Two of these hold the foot of each lift cylinder in the base of a welding positioner. Take the cylinder's pin axis as datum, 85 mm above the floor: the pin is 50 mm in diameter, and the cylinder's eye is 112 mm long with 4 mm for bush flange and play at each end. In front, 122 mm from the axis, stands the flat back of a 140 mm high cross beam; 170 mm behind it is the face of an 80 mm square tube whose underside is 8 mm above the floor. The cylinder pushes forwards and down at 27° to 40° below level, with up to 51 kN on each piece. The pin's keeper needs an M8 thread 58 mm behind the axis. Yearly need: 160.

The push runs forwards and down, so the plate should lead it straight into the cross beam, with the tube as a second support behind. I fill the space between them with one flat plate of S355, 15 mm thick. The bore's lead-in takes 1 mm of the bearing length at the face toward the eye, and the pin's own 2 mm chamfer takes 2 mm at the other, where the pin ends flush. That leaves 12 mm, so at 51 kN the pin presses on it with 51,000 / (50 × 12) = 85 N/mm².

The front edge is 132 mm high, nearly the full beam, to give a long weld where the force goes in. The rear edge is 80 mm high to match the tube, and the top slopes down to it. Below the bore 52 mm of steel remains.

The outline only has to meet welds, so plasma cutting is accurate enough. The 50 mm bore and the M8 thread are cut once the base is welded, which puts both lugs of a pair in line. A 1 mm lead-in at each mouth guides the pin. Both cylinders' pins go in from the middle of the machine, so a lead-in on one face alone would serve only the left pair; in the right pair it would sit where the pin leaves each plate. With both mouths cut, all four lugs are alike.

The model, in build123d:

```python
"""Lift lug."""

from build123d import *

BORE = 50  # H7
LEAD_IN = 1
FLAG_TAIL = 58
BEAM_H = 140
BEAM_T = 8
CROSS_Y = (BEAM_T, 985, 1250)  # backs of the cross beams
TUBE = 80
LOW_TUBE_Y = 300
LIFT_FOOT, LIFT_LUG_T = (130, 85), 15
UP = (Align.CENTER, Align.CENTER, Align.MIN)
DOWN = (Align.CENTER, Align.CENTER, Align.MAX)


def holes(d, *points):
    """Through holes along z, in the piece that is being built."""
    with Locations(*points):
        Cylinder(d / 2, 1000, mode=Mode.SUBTRACT)


def bored(d, point, t):
    """A bore with a lead-in at both mouths, in the plate that is being built."""
    with Locations((*point, t)):
        Cylinder(d / 2, t, align=DOWN, mode=Mode.SUBTRACT)
        Cone(d / 2, d / 2 + LEAD_IN, LEAD_IN, align=DOWN, mode=Mode.SUBTRACT)
    with Locations((*point, 0)):
        Cone(d / 2 + LEAD_IN, d / 2, LEAD_IN, align=UP, mode=Mode.SUBTRACT)  # the right pair's pin enters here


front, rear, low, top = CROSS_Y[0] - LIFT_FOOT[0], LOW_TUBE_Y - LIFT_FOOT[0], BEAM_T - LIFT_FOOT[1], BEAM_H - LIFT_FOOT[1]
with BuildPart() as lug:
    with BuildSketch():
        Polygon((front, low), (rear, low), (rear, low + TUBE), (rear - 60, top), (front, top), align=None)
    extrude(amount=LIFT_LUG_T)
    bored(BORE, (0, 0), LIFT_LUG_T)
    holes(8, (FLAG_TAIL, 0))

result = lug.part
```
